The part carries a robot arm's first upright joint and reaches through a slotted column to the carriage that lifts it.

Datum: joint axis and the part's underside; y toward the column.
- Carriage face at y = 99: M5 screws at x = ±27, z = 7 and 31; 5 mm dowels at x = ±27, z = 19.
- Column: front face at y = 75, slot 74 mm wide. A fixed bar, 31.75 mm wide, stands in its middle from y = 69.5.
- Upper bearing 6809 (45 × 58 × 7 mm), top at z = 24, under a retainer of 78 mm. A 57.9 mm spacer sleeve follows below.
- A fixed pulley hangs from the underside by four M4 screws from above, radius 34.5 mm, at 45°.
- The hollow shaft carries a 65 mm nut, from z = 32 to 42, and ends at z = 42.5. Two cables, clamped by one M3 screw, enter from behind and dive into it.
- Cable chain end: M3 screws into the side at x = 34, y = 92, z = 13 and 25.
- A screwed lid closes the top.

Worst load: 210 N downward, 670 mm from the axis. 100 a year.

A fixed bar stands in the slot's middle, so the housing reaches the carriage on two legs, one each side. Each is 14 mm wide and 38 mm high, and clears the bar by 4 mm and the slot's edge by 3 mm. At their roots, 210 N × 0.74 m is 155 Nm; on 2 × 14 × 38² / 6 mm³ that makes 23 MPa.

I mill it from one 6061 block, so the bearing's bore and the leg faces belong to the same piece. The body is 104 mm wide and 53 mm high, and stops 2 mm before the bar.

A 24 mm floor takes a through bore of 58 mm. It seats the bearing and, below it, centres the sleeve. Above the floor, 8 mm walls leave room for retainer and nut, and take the lid's M3 threads.

The cables lie on a step at z = 47, above the shaft's end, and enter by a notch 22 mm wide in the rear wall. It is open at the top, so they are laid in with their plugs on. A pocket beside the step saves about 30 g.

The part in FreeCAD (millimetres):

```python
"""Shoulder housing."""

import math
import FreeCAD as App
import Part
from FreeCAD import Vector

UP = Vector(0, 0, 1)
DOWN = Vector(0, 0, -1)
RIGHT = Vector(1, 0, 0)
BACK = Vector(0, 1, 0)
BOTH = (-1, 1)


def ring(radius, count, first=0):
    return [(radius * math.cos(a), radius * math.sin(a)) for a in (math.radians(first + 360 * k / count) for k in range(count))]


def grid(xs, ys):
    return [(x, y) for x in xs for y in ys]


def level(points, z):
    return [Vector(x, y, z) for x, y in points]


def upright(points, y):
    return [Vector(x, y, z) for x, z in points]


PITCH = {2: 0.4, 2.5: 0.45, 3: 0.5, 4: 0.7, 5: 0.8, 6: 1, 8: 1.25, 12: 1.75}
CORE = {2: 1.6, 2.5: 2.05, 3: 2.5, 4: 3.3, 5: 4.2, 6: 5, 12: 10.2}
CLEAR = {2: 2.4, 2.5: 2.9, 3: 3.4, 4: 4.5, 5: 5.5, 6: 6.6, 8: 9}
LEAD_IN = 0.5
EASY = 0.02
BEARINGS = {"698": (8, 19, 6), "6001": (12, 28, 8), "6904": (20, 37, 9), "6807": (35, 47, 7), "6809": (45, 58, 7)}
WEB_Y = (62, 70)
RISER_Y = -5.5
BLOCK = (42, 69, 28)
CARRIAGE_Y = (24, WEB_Y[0] - BLOCK[2])
CHAIN_SCREW_Y = 17
CHAIN_SCREWS = grid((CHAIN_SCREW_Y,), (6, 18))
SHOULDER_AHEAD = 75
SHOULDER_R = 52
HOUSING_H = 53
HOUSING_WALL = 8
HOUSING_BACK = SHOULDER_AHEAD + RISER_Y - 2
HOUSING_SEAT = 24
LEG_X, LEG_W, LEG_H, LEG_SCREW_Z = 27, 14, 38, (7, 31)
LEG_DOWEL, LEG_DOWEL_Z, HOUSING_NOTCH = (5, 16), sum(LEG_SCREW_Z) / 2, (11, 33)  # the cables are laid in the notch with their plugs on
HOUSING_PAD = (2, 40, 47)  # the corner and the top of the step that their saddle stands on
HOUSING_CAP_SCREWS = [*grid((-48, 48), (HOUSING_BACK - 8,)), *ring(48, 4, 45)[2:]]
SHOULDER_RETAINER = (54.5, 78, 34.5)
COIL_R = {-1: 15.75, 1: 10.75}
HOUSING_SADDLE = Vector(0, 0, HOUSING_PAD[2]) + App.Rotation(UP, 238).multVec(Vector(-50, -sum(COIL_R.values()) / 2, 0))


def path(*corners):
    """Edges along corners (x, y), or (x, y, radius) where a square one is rounded."""
    points = [Vector(c[0], c[1], 0) for c in corners]
    edges, start = [], points[0]
    for k in range(1, len(corners)):
        corner = points[k]
        if len(corners[k]) > 2:
            radius = corners[k][2]
            back = (points[k - 1] - corner).normalize()
            ahead = (points[k + 1] - corner).normalize()
            first, last = corner + back * radius, corner + ahead * radius
            middle = corner + (back + ahead) * (radius * (1 - math.sqrt(0.5)))
            edges.append(Part.LineSegment(start, first).toShape())
            edges.append(Part.Arc(first, middle, last).toShape())
            start = last
        else:
            edges.append(Part.LineSegment(start, corner).toShape())
            start = corner
    return edges


def slab(edges, low, high):
    """A closed profile, extruded from low to high."""
    face = Part.Face(Part.Wire(edges))
    return face.translated(Vector(0, 0, low)).extrude(Vector(0, 0, high - low))


def block(x0, x1, y0, y1, z0, z1):
    return Part.makeBox(x1 - x0, y1 - y0, z1 - z0, Vector(x0, y0, z0))


def sink(points, way, *steps):
    """Tools for holes at points of a face that looks along way; steps are (diameter, depth) down the wall."""
    tools = []
    for point in points:
        for (d0, z0), (d1, z1) in zip(steps, steps[1:]):
            if z1 == z0:
                continue
            base = point - way * z0
            if d0 == d1:
                tools.append(Part.makeCylinder(d0 / 2, z1 - z0, base, way * -1))
            else:
                tools.append(Part.makeCone(d0 / 2, d1 / 2, z1 - z0, base, way * -1))
    return tools


def hole(d, points, way, depth):
    return sink(points, way, (d, 0), (d, depth))


def blind_hole(d, points, way, depth):
    return sink(points, way, (d, 0), (d, depth), (0, depth + 0.3 * d))


def seat(d, points, way, depth):
    return sink(points, way, (d + 2 * LEAD_IN, 0), (d, LEAD_IN), (d, depth))


def tapped(m, points, way, grip):
    """Blind threads for screws that go in by grip."""
    thread = round(grip + 1.6 * PITCH[m], 1)
    drilled = round(thread + 1.7 * PITCH[m], 1)
    return sink(points, way, (m, 0), (m, thread), (CORE[m], thread), (CORE[m], drilled), (0, drilled + 0.3 * CORE[m]))


def round_front(r, *corners):
    """A half circle in front, closed by corners behind it."""
    front = Part.Arc(Vector(-r, 0, 0), Vector(0, -r, 0), Vector(r, 0, 0)).toShape()
    return path((r, 0), *corners, (-r, 0)) + [front]


def housing_outline(inset=0):
    r, back = SHOULDER_R - inset, HOUSING_BACK - inset
    radius = 6 if inset else 4
    return round_front(r, (r, back, radius), (-r, back, radius))


def housing_well():
    """The room round the retainer, beside the saddle's step."""
    r, back, (x, y, _) = SHOULDER_R - HOUSING_WALL, HOUSING_BACK - HOUSING_WALL, HOUSING_PAD
    return round_front(r, (r, y, 6), (x, y, 3), (x, back, 6), (-r, back, 6))


end = SHOULDER_AHEAD + CARRIAGE_Y[0]
housing = slab(housing_outline(), 0, HOUSING_H)
for side in BOTH:  # the legs pass the slot's fixed bar on both sides
    x0, x1 = side * LEG_X - LEG_W / 2, side * LEG_X + LEG_W / 2
    leg = path((x0 - 7, HOUSING_BACK - 1), (x1 + 7, HOUSING_BACK - 1), (x1 + 7, HOUSING_BACK), (x1, HOUSING_BACK, 6), (x1, end), (x0, end),
               (x0, HOUSING_BACK, 6), (x0 - 7, HOUSING_BACK), (x0 - 7, HOUSING_BACK - 1))
    housing = housing.fuse(slab(leg, 0, LEG_H))
housing = housing.removeSplitter()

housing = housing.cut(slab(housing_outline(HOUSING_WALL), HOUSING_PAD[2], HOUSING_H))
housing = housing.cut(slab(housing_well(), HOUSING_SEAT, HOUSING_PAD[2]))
pocket = block(-38, -4, HOUSING_PAD[1], HOUSING_BACK - HOUSING_WALL, 6, HOUSING_SEAT)
pocket = pocket.makeFillet(8, [e for e in pocket.Edges if e.BoundBox.ZLength > 1])
housing = housing.cut(pocket)
housing = housing.cut(block(*HOUSING_NOTCH, HOUSING_BACK - HOUSING_WALL, HOUSING_BACK, HOUSING_PAD[2], HOUSING_H))
housing = housing.removeSplitter()

holes = []
for z, way in ((HOUSING_SEAT, UP), (0, DOWN)):
    holes += seat(BEARINGS["6809"][1], [Vector(0, 0, z)], way, HOUSING_SEAT / 2)
holes += tapped(3, [HOUSING_SADDLE], UP, 5)
holes += hole(CLEAR[4], level(ring(SHOULDER_RETAINER[2], 4, 45), 0), DOWN, HOUSING_SEAT)
holes += tapped(3, level(HOUSING_CAP_SCREWS, HOUSING_H), UP, 6)
holes += tapped(5, upright(grid((-LEG_X, LEG_X), LEG_SCREW_Z), end), BACK, 11.5)
holes += blind_hole(LEG_DOWEL[0] + EASY, upright(grid((-LEG_X, LEG_X), (LEG_DOWEL_Z,)), end), BACK, 8)
holes += tapped(3, [Vector(LEG_X + LEG_W / 2, y + SHOULDER_AHEAD, z + LEG_SCREW_Z[0]) for y, z in CHAIN_SCREWS], RIGHT, 6)

result = housing.cut(holes).removeSplitter()
Part.show(result)
```
